Clamp a toothed belt to a robot's carriage, please, so that it neither slips nor shifts. One per robot, 100 a year.

The belt is a 2 mm pitch type, 9 mm wide, with teeth 0.7 high and 1.2 wide at the root. It runs past the carriage on edge, teeth facing away from it. The carriage is 34 mm long with a flat face; the belt's back lies in a recess there, so that the roots of its teeth are level with the face.

From the middle of the carriage and the belt's centre line: M3 threads in the carriage at 8 mm either way along the belt, 10.5 mm below. The returning run of the belt hangs opposite, its tooth tips 11.5 mm from the carriage face; screw heads must clear it too. Stay within 13 mm above the centre line and 18 mm below.

The motor can pull 65 N, in both directions.

Friction on a thin belt is not to be trusted, so the jaw grips by the teeth. Twelve grooves share 65 N, about 5.4 N a tooth. Each is 0.8 mm deep, a tenth of a millimetre over the tooth, but only 1.1 mm wide, a tenth under its root. The tapered teeth therefore wedge in them over the last 0.12 mm as the screws draw the jaw down. In easy grooves of 1.3 mm nothing squeezes the belt, and it shifts by 0.1 mm whenever the pull reverses. The jaw is 24.4 mm long, which leaves 0.2 mm free at each end before the root of the next tooth, 12.4 mm from the middle. At 24.8 mm it would stop exactly there, and a jaw cut slightly long would pinch that tooth.

Thickness is limited by the returning belt. Five millimetres plus a 3 mm cap head leaves 3.5 mm of air. The grooves are open at the top and run 1.1 mm past the belt's lower edge, so the cutter's round end stays clear of the teeth. Below them is solid metal with two 3.4 mm holes for the screws.

It is milled from 6061-T6, grooves and holes from the same face, and anodised all over to give the fine lands a hard skin.

The part in build123d (millimetres):

```python
"""Y belt jaw.

The origin is the jaw's lowest corner on the carriage's face: x points away from the carriage, y along the belt and
z up. The middle of the carriage and the belt's centre line meet at y = 12.2, z = 15.5.
"""

import math
from typing import NamedTuple
from build123d import *

LEFT = (-1, 0, 0)
FRONT = (0, -1, 0)
CUT = Mode.SUBTRACT
STANDING = (Align.CENTER, Align.CENTER, Align.MIN)
HANGING = (Align.CENTER, Align.CENTER, Align.MAX)


def about(centre, size):
    return centre - size / 2, centre + size / 2


def extent(span):
    return span[1] - span[0]


def row(centre, pitch, count):
    return [centre + (k - (count - 1) / 2) * pitch for k in range(count)]


def frame(origin, x_way, z_way):
    return Plane(origin, x_way, z_way).location


def facing(way, points):
    """Places whose z axis looks along way."""
    return [Plane(point, z_dir=way).location for point in points]


def pointing(way, points):
    """Seats of screws whose shanks point along way."""
    return facing(-Vector(way), points)


class Room(NamedTuple):
    """What a piece takes up in the machine; its lowest corner is the piece's origin."""
    x: tuple
    y: tuple
    z: tuple

    @property
    def at(self):
        return Location((self.x[0], self.y[0], self.z[0]))


class Screws(NamedTuple):
    """Like screws that do one job; grip is what lies between the seat and the thread."""
    name: str
    standard: str
    m: float
    length: float
    grip: float
    seats: list
    frames: list = [Location()]

    @property
    def places(self):
        return [outer * seat for outer in self.frames for seat in self.seats]

    @property
    def nuts(self):
        return [place * Location((0, 0, -self.grip), (180, 0, 0)) for place in self.places]


class Guide(NamedTuple):
    """A miniature profile rail and its block."""
    width: float
    height: float
    pitch: float
    top: float
    gap: float
    block_width: float
    block_length: float
    holes: tuple
    thread_depth: float


class Belt(NamedTuple):
    """A toothed belt with its 20-tooth pulleys; back and land are measured from the pitch line."""
    pitch: float
    width: float
    back: float
    land: float
    tooth_height: float
    tooth_root: float
    tooth_tip: float
    flange_d: float
    flange: float

    @property
    def radius(self):
        return PULLEY_TEETH * self.pitch / (2 * math.pi)

    @property
    def pulley_width(self):
        return self.width + 1 + 2 * self.flange


CAP = "ISO4762"
SUNK = "ISO10642"
CLEARANCE = {3: 3.4, 4: 4.5, 5: 5.5}
COUNTERBORE = {3: 6.5, 4: 8, 5: 10}
SUNK_HEAD = 2.24  # head diameter in thread diameters
X_GUIDE = Guide(15, 10, 40, 16, 4, 32, 42.1, (20, 25), 4)  # size 15
Y_GUIDE = X_GUIDE._replace(block_length=58.8, holes=(25, 25))  # size 15 with the long block
RAIL_SEAT = 1
Y_BELT = Belt(2, 9, 0.38, 0.25, 0.7, 1.2, 0.6, 16, 1)  # GT2
PULLEY_TEETH = 20
COVER_SHEET = 1.5
BASE = Room((-296, 296), (-356, 136), (6, 14))
UPRIGHT_X = (-200, 275)
UPRIGHT = Room(about(UPRIGHT_X[0], 10), (77, 134), (BASE.z[1], 367))
BACKBONE = Room((-208, 283), (71, 85), (222, UPRIGHT.z[1]))
X_SEAT_Y = BACKBONE.y[0] + RAIL_SEAT
CARRIAGE_X = -100.5
X_CARRIAGE = Room(about(CARRIAGE_X, 90), (X_SEAT_Y - X_GUIDE.top - 8, X_SEAT_Y - X_GUIDE.top), (204, 362))
JAW_GROOVES, JAW_LAND = 12, 0.4  # the jaw ends 0.2 short of the root of the next tooth
ARM = Room((-113, -60), (-347, -3), (326, 406))
BEAM = Room((ARM.x[0] + COVER_SHEET, ARM.x[0] + COVER_SHEET + 10), (ARM.y[0] + 2, ARM.y[1] - 2), (ARM.z[0] + COVER_SHEET, ARM.z[1] - 2 * COVER_SHEET))
ROOT = Room(about(CARRIAGE_X, 10), (-45, X_CARRIAGE.y[0]), (248, 358))
Y_BLOCK_Y = -41
Y_SEAT_X = BEAM.x[1] - RAIL_SEAT
MOUNT_SIDE = 43
Y_MOTOR_X = ROOT.x[1] + MOUNT_SIDE / 2
Y_BELT_Z = 347.5
Y_LAND_X = Y_MOTOR_X - Y_BELT.radius + Y_BELT.land
Y_CARRIAGE = Room((Y_SEAT_X + Y_GUIDE.top, Y_LAND_X), about(Y_BLOCK_Y, 34), (332, 392))
Y_JAW = Room((Y_LAND_X, Y_LAND_X + 5), about(Y_BLOCK_Y, JAW_GROOVES * Y_BELT.pitch + JAW_LAND), (Y_CARRIAGE.z[0], 354))
Y_JAW_SCREWS = Screws("Y jaw screw", CAP, 3, 10, 5, pointing(LEFT, [(Y_JAW.x[1], y, 337) for y in row(Y_BLOCK_Y, 16, 2)]))


def datum(place):
    """Lets sizes of the machine be used in a piece whose origin lies at place."""
    return Locations(place.inverse())


def block(x, y, z, mode=Mode.ADD, radius=0, axis=Axis.Z):
    """A block between limits; radius rounds its edges along the axis."""
    solid = Solid.make_box(extent(x), extent(y), extent(z), Plane((x[0], y[0], z[0])))
    add(solid.fillet(radius, solid.edges().filter_by(axis)) if radius else solid, mode=mode)


def holes(places, d, depth):
    with Locations(*places):
        Cylinder(d / 2, depth, align=HANGING, mode=CUT)


def clearance(screws, counterbore=0):
    """The holes that screws pass."""
    holes(screws.places, CLEARANCE[screws.m], screws.grip)
    with Locations(*screws.places):
        if screws.standard == SUNK:
            rim, neck = SUNK_HEAD * screws.m / 2, CLEARANCE[screws.m] / 2
            Cone(neck, rim, rim - neck, align=HANGING, mode=CUT)
        if counterbore:
            Cylinder(COUNTERBORE[screws.m] / 2, counterbore, align=STANDING, mode=CUT)


def jaw_grooves(place, belt):
    """Grooves for a belt's teeth, open toward +y; place lies on the middle of the belt."""
    width = belt.tooth_root - 0.1  # the tapered teeth wedge in them
    with Locations(place):
        for x in row(0, belt.pitch, JAW_GROOVES):
            block(about(x, width), (-belt.width / 2 - width, belt.width), (-belt.tooth_height - 0.1, 0), CUT, width / 2 - 0.05)


with BuildPart() as jaw, datum(Y_JAW.at):
    block(*Y_JAW)
    jaw_grooves(frame((Y_LAND_X, Y_BLOCK_Y, Y_BELT_Z), FRONT, LEFT), Y_BELT)
    clearance(Y_JAW_SCREWS)

result = jaw.part
```
